- Keeps a toothed belt from walking off the open end of its pulley, and comes off when the belt is changed. The pulley itself must stay on its shaft.
- Pulley: 59.8 mm over the teeth. The belt's back runs at a radius of 32.3 mm.
- Shaft: 25 mm, ending 0.2 mm inside the pulley's end face, with a central M6 thread.
- Room: a cover lies 6 mm beyond the pulley's end face; the pocket is 84 mm wide.
- Only light side push from the belt, at up to 3,000 rpm, dry.
- Two per robot, 6,000 a year.

A flat round plate does this job. At 66 mm across it stands 0.7 mm above the belt's back, so the belt meets it over its full thickness, and it stays well inside the pocket.

The cover leaves 6 mm. A plate of 4 mm keeps 2 mm free, but an ordinary M6 cap head on top would add 6 mm and strike the cover. So the single central hole is countersunk, and the screw ends flush.

Because the shaft stops 0.2 mm short, the plate bears on the pulley and not on the shaft, and holds the pulley endwise as well.

It is laser cut from S355 sheet, which needs no tooling at 6,000 a year. The hole is then finished in a jig, the edges are tumbled, and the disc is blackened.

The model, in CadQuery:

```python
"""Belt disc. A pulley's second flange, which comes off for a change of belt."""

import cadquery as cq

PULLEY_FLANGE_R = 33
BELT_DISC_T = 4

BELT_DISC_HOLE = 6.6

result = (
    cq.Workplane("XY")
    .circle(PULLEY_FLANGE_R)
    .extrude(BELT_DISC_T)
    .faces(">Z")
    .workplane()
    .cskHole(BELT_DISC_HOLE, 2.05 * BELT_DISC_HOLE, 90)
)
```
